- 120 a year, for the welded base frame of an indoor floor machine.
- The part joins two corner legs at the bottom of the front or rear, and supports the edge of a sheet floor.
- Datum: the middle of its length, and the frame's underside.
- The legs are 60 mm square; their facing sides lie 658 mm to each side of the middle. The sheet floor lies at 60 mm height.
- A cover sheet on the outside has M4 screws at 312 and 648 mm to each side, all at 40 mm height.
- Corner plates for feet and castors are joined underneath. When the machine is rolled, each castor can bring 4 kN, 180 mm inward from a leg's axis along the rail, and 138 mm from the rail's own axis toward the machine's middle.

The rail works as a beam between the legs, loaded near both ends by the castors. A 60 x 60 x 4 mm S235 tube, sawn to 1,316 mm, fills the height from frame underside to floor and stands flush with the legs.

Taking the whole castor load on this rail, the bending moment is 4,000 × 180 = 720,000 N mm. With its rounded corners, the tube's section modulus is 14,900 mm³, so the bending stress is 48 MPa. The castor stands 138 mm to the side, which also twists the tube by 4,000 × 138 = 552,000 N mm. The shear stress from this is 552,000 / (2 × 56² × 4) = 22 MPa. Together they come to √(48² + 3 × 22²) = 61 MPa, well below yield even beside a weld.

Four M4 threaded holes go through the outer wall only, 10 mm above the tube's middle. The 4 mm wall holds the threads directly. The outer holes lie just 10 mm from the sawn ends, so the welder must keep spatter out of them.

The part in CadQuery (millimetres):

```python
"""Low long rail. The origin is the tube's middle, 30 mm above the frame's underside; the outer wall faces -Y."""

import cadquery as cq

WIDTH = 1440
SKIRT = 130
SKIN = 2
FRAME_X = WIDTH / 2 - SKIN
TUBE, TUBE_WALL = 60, 4  # base frame
INNER_X = FRAME_X - TUBE
LOW_SCREWS = 170
FRONT_SCREW_X = (-648, -312, 312, 648)

level = SKIRT + TUBE / 2
length = 2 * INNER_X

inside = (
    cq.Workplane("XY")
    .box(length, TUBE - 2 * TUBE_WALL, TUBE - 2 * TUBE_WALL)
    .edges("|X")
    .fillet(0.5 * TUBE_WALL)
)

holes = (
    cq.Workplane("XZ", origin=(0, -TUBE / 2, 0))
    .pushPoints([(x, LOW_SCREWS - level) for x in FRONT_SCREW_X])
    .circle(4 / 2)
    .extrude(-TUBE_WALL)
)

rail = (
    cq.Workplane("XY")
    .box(length, TUBE, TUBE)
    .edges("|X")
    .fillet(1.5 * TUBE_WALL)
    .cut(inside)
    .cut(holes)
)

result = rail
```
